We need the runner on which one side of a 23.8 kg drone stands. Measure along it from the aircraft's centre, forward positive. Two leg fittings sit at +50 and −50 mm, and each has a through bore for a 20 mm round section, which is glued in. They cover it as far as 33 mm beyond the leg's axis on the outer side. A 16 mm wide clamp, also for 20 mm, grips it at +20. Rubber feet with 19.2 mm bores push 43 mm onto the ends, and must reach at least 220 mm ahead and 175 mm behind.

In a nose-down landing the two front feet take the whole weight, 117 N on each. The runner gets wet and muddy. Mass counts, since every gram is flown. 8,000 a year.

The clamp and the feet grip a plain 20 mm round, and glue holds it in the leg fittings, so a straight tube does the job, sawn to length and with no holes to weaken it. I take phenolic laminate tube with a 1.5 mm wall: it is light and doesn't rust.

The ends lie 246 mm ahead and 200 mm behind the centre, 446 mm in all. Both feet then pass the reach asked for, and each has its full 43 mm of tube.

The nose-down landing governs. From the front end to the leg fitting's edge is 246 − 83 = 163 mm, so 117 N gives 19.1 N m. The section modulus is 375 mm³, which makes 51 MPa. I ask for laminate of at least 120 MPa in bending. If a single front foot took everything the stress would double, and little would be left in hand.

The part in FreeCAD (millimetres):

```python
"""Skid. x runs backward from its front end, which lies 246 mm ahead of the aircraft's centre."""

import FreeCAD as App
import Part
from FreeCAD import Vector

LEG_D = 20
LEG_WALL = 1.5
SKID_L = 446
ALONG_X = Vector(1, 0, 0)


def tube(d, wall, length):
    outer = Part.makeCylinder(d / 2, length, Vector(0, 0, 0), ALONG_X)
    return outer.cut(Part.makeCylinder(d / 2 - wall, length, Vector(0, 0, 0), ALONG_X))


result = tube(LEG_D, LEG_WALL, SKID_L)
Part.show(result)
```
